- Insulating holder for the three pin contacts of a 10 A, 250 V socket.
- Datum: middle of the socket's face; x right, y up, depth behind the face.
- Pins: active at (−6.9, 4.0) and neutral at (6.9, 4.0), tops leaning 30° inward; earth at (0, −10.3), upright.
- Clips: 7.8 × 7, from depth 8.6 to 25.
- Neutral and earth terminals behind the clips: 8 × 10 × 11, set 1 mm toward their M4 screws, which enter from each pin's lower side 6.5 behind the clip. Wires enter from behind.
- A live strip, 5.6 × 0.8, runs up behind the active clip from a rivet with a 3.8 head.
- Face plate: 2.5 thick; bosses for 2.9 screws at (±19.5, −2), depth 14.5. Its 2 mm tongues reach into the pockets and the strip's channel to depth 25, and hold the terminals and the strip when a plug is pulled.
- Switch body: its underside lies at y 11.2.
- 60 N backwards from the pins. At least 3 mm between poles. V-0.
- 100,000 a year.

Three poles sit close together, so each gets its own tube. The piece is V-0 polycarbonate, moulded straight along the pins and parted at its flange, with the pockets cored from the face side.

The terminal pockets are 8.2 × 10.2 mm at their ends, in tubes of 11.8 × 13.8 at the flange. With 0.5° of draft on both, this leaves walls of about 1.6 mm behind the flange, thinning to 1.4 at the face plate and 1.1 in the corners there. The pockets stop the terminals from turning under the screwdriver, and a 1.6 mm end wall behind each takes the push of the pins. Round holes there let the wires in, and two ribs shroud each clamp screw.

In front, the tubes run up to the back of the face plate. Behind the active pin, a channel lets the live strip out upward.

A 2 mm flange with two ears takes the screws, 30 N each from the 60 N push. Webs tie the tubes together. A wall up to y 11 runs back close under the switch body and shuts its chamber from below.

CAD program (CadQuery, mm):

```python
"""Socket body."""

from math import radians, tan
import cadquery as cq

WALL = 2
RIB = 1.6
PLAY = 0.2
RIB_DRAFT = 0.5
FACE_T = 2.5
LIVE_R, EARTH_R, PIN_LEAN = 7.92, 10.31, 30
ACTIVE, NEUTRAL = (
    cq.Location((0, 0, 0), (0, 0, 1), side * PIN_LEAN) * cq.Location((side * LIVE_R, 0, 0)) for side in (-1, 1)
)
EARTH = cq.Location((0, -EARTH_R, 0))
BRASS = 0.8
LINK_W = 5.6
CLIP_DEEP = 25
TERMINAL_W = 8
TERMINAL_T = 10
TERMINAL_L = 11
TERMINAL_R = 0.5
TUNNEL_D = 5
TUNNEL_OFF = 1
RIVET_HEAD = 3.8
CLAMP_AT = 6.5
CLAMP_SLOT = 4.4
SHROUD = 10.5
SEATS = [pin * cq.Location((0, 0, -CLIP_DEEP)) for pin in (ACTIVE, NEUTRAL, EARTH)]
TUBE_W, TUBE_H, TUBE_R, TUBE_TOP, RIVET_ROOM, WEB_L, WEB_X, WEB_D, LID_T = 11.8, 13.8, 3, 11, 1.8, 4.6, 4.8, 3.4, 2.6
FLANGE_W = 30
FLANGE_DEEP = 14.5
EARS_W = 48
EARS_H = 9
EARS_AT = -2
CLEAR_D = 3.2
FACE_BOSSES = [(side * 19.5, EARS_AT) for side in (-1, 1)]


def drafted(width, height, radius, length, draft):
    """A rounded bar around a terminal's axis, from z = 0, that narrows by draft."""
    inset = abs(length) * tan(radians(draft))
    near = cq.Sketch().rect(width, height).vertices().fillet(radius)
    far = cq.Sketch().rect(width - 2 * inset, height - 2 * inset).vertices().fillet(radius - inset)
    return (
        cq.Workplane("XY", origin=(0, -TUNNEL_OFF, 0))
        .placeSketch(near, far.moved(cq.Location((0, 0, length))))
        .loft()
    )


def pocket(length, reach):
    """A pocket from length behind a terminal's shoulder to reach in front of it."""
    bar = drafted(TERMINAL_W + PLAY, TERMINAL_T + PLAY, TERMINAL_R, length + reach, -RIB_DRAFT)
    return bar.translate((0, 0, -length))


def tube(length, shrouded=False):
    """The outside of a pocket, from z = 0. Two ribs shroud a terminal's screw."""
    body = drafted(TUBE_W, TUBE_H, TUBE_R, length, RIB_DRAFT)
    if shrouded:
        ribs = (
            cq.Workplane("XY", origin=(0, -SHROUD - PLAY + 4.2 / 2, 0))
            .rarray(CLAMP_SLOT + RIB + PLAY, 1, 2, 1)
            .rect(RIB + PLAY, 4.2)
            .extrude(length, taper=RIB_DRAFT)
        )
        body = body.union(ribs)
    return body


def socket_pockets():
    """Room for the three clips, two terminals and the link."""
    x, y, _ = ACTIVE.toTuple()[0]
    grow = CLIP_DEEP * tan(radians(RIB_DRAFT))
    room = (
        cq.Workplane("XY", origin=(x, y - RIVET_HEAD - PLAY + TUBE_H / 2, -CLIP_DEEP - BRASS))
        .rect(LINK_W + PLAY, TUBE_H)
        .workplane(offset=CLIP_DEEP)
        .rect(LINK_W + PLAY + 2 * grow, TUBE_H + 2 * grow)
        .loft()
    )
    for place, length in zip(SEATS, (BRASS, TERMINAL_L, TERMINAL_L)):
        room = room.union(pocket(length, CLIP_DEEP).val().moved(place))
    rivet = cq.Workplane("XY", origin=(x, y, -CLIP_DEEP)).circle(RIVET_HEAD / 2 + 0.3).extrude(-(BRASS + 1.2))
    return room.union(rivet)


def terminal_ports():
    """The wire hole behind a terminal, and the slot for its screw."""
    r = CLAMP_SLOT / 2
    slot = (
        cq.Workplane("XZ", origin=(0, -(TERMINAL_T / 2 + TUNNEL_OFF - PLAY), -CLAMP_AT))
        .moveTo(r, 0)
        .threePointArc((0, r), (-r, 0))
        .lineTo(-r - 0.1, -7)
        .lineTo(r + 0.1, -7)
        .close()
        .extrude(2.2)
    )
    wire_hole = cq.Solid.makeCone(
        TUNNEL_D / 2 + 0.7, TUNNEL_D / 2 + PLAY, RIB, pnt=cq.Vector(0, 0, -TERMINAL_L - RIB)
    )
    return slot, cq.Workplane(obj=wire_hole)


flange, rear = cq.Plane.XY((0, 0, -FLANGE_DEEP)), FLANGE_DEEP - CLIP_DEEP - RIB
ears = cq.Workplane(flange).center(0, EARS_AT).rect(EARS_W, EARS_H).extrude(-WALL).edges("|Z").fillet(4)
p = cq.Workplane(flange).rect(FLANGE_W, 2 * TUBE_TOP).extrude(-WALL).union(ears)

# a tube for each pin; cheeks flank the link's channel, and webs tie the three tubes together
for pin, length in ((ACTIVE, RIVET_ROOM), (NEUTRAL, TERMINAL_L), (EARTH, TERMINAL_L)):
    place = cq.Location((0, 0, -FLANGE_DEEP)) * pin
    p = p.union(tube(FLANGE_DEEP - FACE_T).val().moved(place))
    p = p.union(tube(rear - length, shrouded=pin is not ACTIVE).val().moved(place))
for amount in (FLANGE_DEEP - FACE_T, rear - RIVET_ROOM):
    cheeks = (
        cq.Workplane(flange)
        .center(ACTIVE.toTuple()[0][0], TUBE_TOP - WEB_L / 2)
        .rect(LINK_W + 2 * WALL, WEB_L)
        .extrude(amount, taper=RIB_DRAFT)
    )
    web = cq.Workplane(flange).center(0, LIVE_R / 2 + 1).rect(WALL, WEB_L).extrude(amount, taper=RIB_DRAFT)
    p = p.union(cheeks).union(web)

# a wall runs back under the switch body's, and shuts the switch's chamber from below
lid = (
    cq.Workplane(flange)
    .center(0, TUBE_TOP - LID_T / 2)
    .rect(FLANGE_W, LID_T)
    .extrude(rear - RIVET_ROOM, taper=RIB_DRAFT)
)
p = p.union(lid)
for amount in (FLANGE_DEEP - FACE_T, rear - TERMINAL_L):
    posts = (
        cq.Workplane(flange)
        .pushPoints([(-WEB_X, -WEB_L), (WEB_X, -WEB_L)])
        .circle(WEB_D / 2)
        .extrude(amount, taper=RIB_DRAFT)
    )
    p = p.union(posts)

p = p.cut(socket_pockets())
for place in SEATS[1:]:
    for port in terminal_ports():
        p = p.cut(port.val().moved(place))
p = p.cut(cq.Workplane(flange).pushPoints(FACE_BOSSES).circle(CLEAR_D / 2).extrude(-WALL))

result = p
```
